All of a pool cleaner's water, at 2.1 bar, comes down this upright pipe, which also carries the float. Heights are from the pool floor, y rearward from the vacuum tube's axis; the pipe stands at y 61.
- Manifold socket: 30.7 mm bore, from z 51 to 72. At its mouth a gland, 33.7 mm across and 2.8 mm deep, for a 30 x 2 O-ring. Bosses for 4.2 mm screws at x ±26, z 72.
- Vacuum tube: flange in the plane x 0, with 3.5 mm screws at y 39.5, z 150, 184 and 218.
- Hose fitting: ASA socket, 25.3 mm bore and 10 mm deep, starting at z 255 and leaning 13 degrees rearward.
- Float: 13.7 mm bore along y at z 231, with two pips 12.8 mm apart, now at y 137. It lifts 2.7 N and can shift 18 mm rearward for trim.
- Sun and chlorine; 40,000 a year.

The pressure tries to lift the pipe out of its socket. It also pushes the O-ring up against the pipe's collar, so the gland's full width counts: 33.7 mm across gives 892 mm² × 0.21 = 187 N. Two lugs hold it down. At 94 N and 10.8 mm from the pipe, a bare plate 14 x 4.5 mm would carry 21 MPa all the time, too much for ASA to bear for years, so each lug has two gussets.

At 30.4 mm outside the pipe squeezes the 2 mm O-ring to 1.65 mm. A collar at z 72 closes the gland.

The bore tapers from 26 mm at the foot to 21 mm near the top, so that one long core draws downward. A core can't follow the 13 degree lean, so the pipe ends in a short stub, 25.2 mm across, over which the hose fitting is cemented.

The float's arm is 13 mm across, hollow, and ridged every 3 mm for the pips. A 2.8 mm flange meets the vacuum tube, and the two brace each other.

The part in build123d (millimetres):

```python
"""Feed pipe."""

import math
from build123d import *

WALL = 2.4
DRAFT = 1.0
CORE_DRAFT = 0.6
BIG_HOLE = 4.7
SMALL_HOLE = 4
LID_Z = 47.6
SEAT_Z = LID_Z + WALL
FEED_Y = 61
SOCKET_TOP, LUG_T = 72, 4.5
FEED_LUGS_X = (-26, 26)
MAST_RING_Z = 119
MAST_SCREWS_Y, MAST_SCREWS_Z = 39.5, (150, 184, 218)
FEED_D, FEED_BORE, KNEE_Z, LEAN = 30.4, 26, 255, 13
STUB_R, STUB_L = 12.6, 10
ARM_D, ARM_END, ARM_PITCH = 13, 158, 3
FLOAT_Z = 231


def bent(points, radii, closed):
    """Lines from point to point, with an arc at each corner that has a radius."""
    turns = []
    for k, (point, radius) in enumerate(zip(points, radii)):
        if not radius:
            turns.append((point, None, point))
            continue
        back, on = (points[k - 1] - point).normalized(), (points[(k + 1) % len(points)] - point).normalized()
        half = math.radians(back.get_angle(on)) / 2
        reach = radius / math.tan(half)
        turns.append((point + back * reach, point + (back + on).normalized() * radius * (1 / math.sin(half) - 1), point + on * reach))
    edges = []
    for k, (start, middle, end) in enumerate(turns):
        if middle is not None:
            edges.append(Edge.make_three_point_arc(start, middle, end))
        if closed or k + 1 < len(turns):
            edges.append(Edge.make_line(end, turns[(k + 1) % len(turns)][0]))
    return Wire(edges)


def outline(corners, plane=Plane.XY):
    """A flat face through corners (u, v) or (u, v, radius)."""
    return Face(bent([plane.from_local_coords(c[:2]) for c in corners], [c[2] if len(c) > 2 else 0 for c in corners], True))


def rectangle(u0, v0, u1, v1, *radius):
    return [(u0, v0, *radius), (u1, v0, *radius), (u1, v1, *radius), (u0, v1, *radius)]


def drafted(corners, start, end, angle=DRAFT, plane=Plane.XY):
    """A prism that has the given outline at start and narrows toward end."""
    straight, way = prism(corners, start, end, plane), plane.z_dir * math.copysign(1, end - start)
    sides = [face for face in straight.faces() if abs(face.normal_at().dot(way)) < 0.5]
    return straight.draft(sides, Plane(plane.offset(start).origin, z_dir=way), angle)


def prism(corners, start, end, plane=Plane.XY):
    return Solid.extrude(outline(corners, plane.offset(start)), plane.z_dir * (end - start))


def rod(start, end, d, end_d=None):
    """A cylinder or cone from one point to another."""
    way = Vector(end) - Vector(start)
    seam = Vector(0, 1, 0) if abs(way.normalized().Y) < 0.9 else Vector(0, 0, 1)
    plane = Plane(start, seam - way.normalized() * seam.dot(way.normalized()), way)
    return Solid.make_cylinder(d / 2, way.length, plane) if end_d in (None, d) else Solid.make_cone(d / 2, end_d / 2, way.length, plane)


def turned(profile, origin=(0, 0, 0), way=(0, 0, 1)):
    """A solid of revolution from (radius, height) corners."""
    way = Vector(way).normalized()
    seam = Vector(0, 1, 0) if abs(way.Y) < 0.9 else Vector(0, 0, 1)
    seam = (seam - way * seam.dot(way)).normalized()
    return Solid.revolve(outline(profile, Plane(origin, seam, seam.cross(way))), 360, Axis(origin, way))


LEANING = Location((0, FEED_Y, KNEE_Z), (-LEAN, 0, 0))


def across(corners, start, end, angle=DRAFT):
    """A drafted prism along x, from an outline in y and z."""
    return drafted(corners, start, end, angle, Plane.YZ)


def lug(root, screw_x, y, foot, rise):
    """A foot for an upright screw, with a gusset on each side; it runs along x from within a pipe's wall."""
    end, top = screw_x + math.copysign(5.5, screw_x), foot + LUG_T
    gusset = prism([(root, foot + 1), (end, foot + 1), (end, top), (root, foot + rise)], -y - 8, -y + 8, Plane.XZ)
    cheeks = [across(rectangle(y + side * 5, foot, y + side * 7, foot + rise + 2), root, end, CORE_DRAFT) & gusset for side in (-1, 1)]
    return [across(rectangle(y - 7, foot, y + 7, top), root, end, CORE_DRAFT), *cheeks]


def feed_bores():
    """The long bore from below, whose tip leans toward the stub, and the hollow of the float arm."""
    bore = rod((0, FEED_Y, SEAT_Z), (0, FEED_Y, KNEE_Z - 5), FEED_BORE, 21.2) + rod((0, FEED_Y, KNEE_Z - 7), (0, FEED_Y + 1.1, KNEE_Z + STUB_L + 4), 20.8, 18.1)
    return bore, rod((0, FEED_Y + FEED_D / 2, FLOAT_Z), (0, ARM_END + 1, FLOAT_Z), 7.1, 8.6)


def feed_lug_holes():
    return [rod((x, FEED_Y, SEAT_Z), (x, FEED_Y, SOCKET_TOP + LUG_T + 0.5), BIG_HOLE) for x in FEED_LUGS_X]


r, foot = FEED_D / 2, SEAT_Z + 2
with BuildPart() as pipe:
    flange = [(r, SOCKET_TOP), (18.5, SOCKET_TOP), (18.5, SOCKET_TOP + 2.6), (r, SOCKET_TOP + 3.2)]
    ring = [(r, MAST_RING_Z - 1), (r + 1.5, MAST_RING_Z), (r + 1.5, MAST_RING_Z + 6), (r, MAST_RING_Z + 7)]
    add(turned([(0, foot), (r - 0.7, foot), (r, foot + 1.5), *flange, *ring, (r - 0.9, KNEE_Z + 5), (0, KNEE_Z + 5)], (0, FEED_Y, 0)))
    # square shoulder and leaning stub for the hose fitting
    split(bisect_by=Plane(LEANING), keep=Keep.BOTTOM)
    add(turned([(0, 0), (STUB_R + 0.1, 0), (STUB_R, STUB_L - 0.5), (STUB_R - 0.4, STUB_L), (0, STUB_L)]).moved(LEANING))
    # two lugs that hold it down against the pressure, and the flange for the vacuum tube
    for x in FEED_LUGS_X:
        for solid in lug(math.copysign(12, x), x, FEED_Y, SOCKET_TOP, 18):
            add(solid)
    first, last = MAST_SCREWS_Z[0], MAST_SCREWS_Z[-1]
    add(across(rectangle(34.6, first - 7, FEED_Y - 12, last + 7, 3), 0, 2.8))
    # float arm, grooved where the float grips
    arm = [(0, 11), (ARM_D / 2, 11)]
    for y in range(ARM_END - 11 * ARM_PITCH, ARM_END, ARM_PITCH):
        arm += [(ARM_D / 2 - 0.4 * (len(arm) > 2), y - FEED_Y), (ARM_D / 2 + 0.25, y - FEED_Y + 0.9), (ARM_D / 2 + 0.25, y - FEED_Y + 2)]
    add(turned(arm + [(ARM_D / 2 - 0.6, ARM_END - FEED_Y), (0, ARM_END - FEED_Y)], (0, FEED_Y, FLOAT_Z), (0, 1, 0)))
    add(list(feed_bores()), mode=Mode.SUBTRACT)
    add(feed_lug_holes(), mode=Mode.SUBTRACT)
    for z in MAST_SCREWS_Z:
        add(rod((-1, MAST_SCREWS_Y, z), (4, MAST_SCREWS_Y, z), SMALL_HOLE), mode=Mode.SUBTRACT)

result = pipe.part
```
